Two dry toothed belts run along the side of a robot's forearm. They need a guard that fitters can take off to change them.

Datum: the wrist's bend axis on the forearm's flat deck; x forward, z up.
- Motor pulleys, 32 mm across, at (−302, 36) and (−250, 32). Driven pulleys up to 51 mm across at (0, 0).
- Pulleys reach 24.8 mm above the deck, a shaft end at (0, 0) reaches 25 mm.
- M4 threads in the deck at (−329, 64), (−329, −38), (−231, 66.5), (−253, 0.5), (−87, 50), (−87, −24.5) and (41, 0).
- The deck runs from x = −338 to 46, and its edge passes 5 to 6 mm outside each thread. Inside a flat rim 10 mm wide it is sunk by 9 mm.
- A torch cable swings past 50 mm above the deck; keep 10 mm clear of it.
- Hot spatter and knocks from fixtures.
- Mass at this end costs drive torque.
- 1,000 a year.

What's wanted is a long, shallow lid, stiff enough not to touch pulleys that turn close beneath it. I cast it in A356: it is light and spatter doesn't burn through it. At this volume a sand pattern pays, where a die for a 384 mm long part wouldn't.

The walls and roof are 4 mm, but between the screws' scallops and the inside only 1.5 to 1.9 mm is left. That skin bears no clamping force, as the heads press on the solid post below it, but it is too thin for a sand casting: where the mould's halves close 1 mm off, milling the scallops leaves about 0.5 mm, which spatter or a knock can hole. The posts must grow from 18 to 22 mm across at the roof. That leaves 3.5 to 3.9 mm, stays over 3 mm clear of belts and pulleys, and adds less than 65 g. The inside of the roof lies 27 mm above the deck, 2.2 mm clear of the pulleys. With its two low outer ribs the cover stands 32.5 mm high, inside the 40 mm that the torch cable leaves.

Seven posts carry the screws. Their heads seat 18 mm up, in 14 mm scallops, so M4 x 25 screws reach 7 mm into the deck and no head stands proud. The post at (−253, 0.5) passes below the belts and supports the broad end. Sides drafted by 2° let the pattern draw. Only the rim and the screws' scallops and seats are machined before powder coating.

The model, in CadQuery:

```python
"""Forearm cover. The bend axis stands at x = 675 and the deck at y = -106; the cover rises from it toward -y."""

import math
import cadquery as cq

CLEARANCE = 4.5
FOREARM_LENGTH = 675
COVER_OUTLINE = [(352, 58, 14), (437, 0, 100), (352, -32, 14), (396, -32, 14), (434, -22, -20), (FOREARM_LENGTH, 0, 46), (440, 32, 40)]  # circles: x, z, radius
COVER_SPINE, COVER_RIDGE = [(480, 29, 5), (FOREARM_LENGTH, 0, 14)], [(360, -24, 5), (360, 50, 5)]
DECK_Y = -106
COVER_Y = -137
SCALLOP_D = 14
FOREARM_COVER_SCREWS = [(346, 64), (346, -38), (444, 66.5), (422, 0.5), (588, 50), (588, -24.5), (FOREARM_LENGTH + 41, 0)]  # x, z
SCREW_GRIP = 18


def outline(y, circles, inset=0):
    """The wire at y of a band drawn anticlockwise round circles (x, z, radius); a negative radius is a hollow."""
    rings = [(x, z, r - inset) for x, z, r in circles]
    spans = []
    for (ax, az, ra), (bx, bz, rb) in zip(rings, rings[1:] + rings[:1]):
        turn = math.atan2(bz - az, bx - ax) - math.acos((ra - rb) / math.hypot(bx - ax, bz - az))
        c, s = math.cos(turn), math.sin(turn)
        spans.append(((ax + c * ra, az + s * ra), (bx + c * rb, bz + s * rb)))
    band = cq.Workplane("XZ", origin=(0, y, 0)).moveTo(*spans[0][0])
    for (_, reach), (leave, _) in zip(spans, spans[1:] + spans[:1]):
        band = band.lineTo(*reach).tangentArcPoint(leave, relative=False)
    return band.close()


# room under the cover, with a post left round each screw
posts = (
    cq.Workplane("ZX", origin=(0, COVER_Y, 0))
    .pushPoints([(z, x) for x, z in FOREARM_COVER_SCREWS])
    .circle((SCALLOP_D + 4) / 2)
    .extrude(DECK_Y + 4 - COVER_Y, taper=2)
)
room = (
    outline(DECK_Y + 3, COVER_OUTLINE, 4)
    .extrude(DECK_Y - COVER_Y - 1, taper=2)
    .faces("<Y").edges().fillet(4)
    .union(outline(COVER_Y + 5, COVER_SPINE).extrude(2.5, taper=45))
    .cut(posts)
)

skin = (
    outline(DECK_Y, COVER_OUTLINE)
    .extrude(DECK_Y - COVER_Y, taper=2)
    .faces("<Y").edges().fillet(8)
)
for rib in (COVER_SPINE, COVER_RIDGE):
    skin = skin.union(outline(COVER_Y + 1, rib).extrude(2.5, taper=45))

holes = (
    cq.Workplane("XZ", origin=(0, DECK_Y, 0))
    .pushPoints(FOREARM_COVER_SCREWS)
    .circle(CLEARANCE / 2)
    .extrude(SCREW_GRIP)
)
# scallop for the head
scallops = (
    cq.Workplane("XZ", origin=(0, DECK_Y - SCREW_GRIP, 0))
    .pushPoints(FOREARM_COVER_SCREWS)
    .circle(SCALLOP_D / 2)
    .extrude(20)
)

result = skin.cut(room).cut(holes).cut(scallops)
```
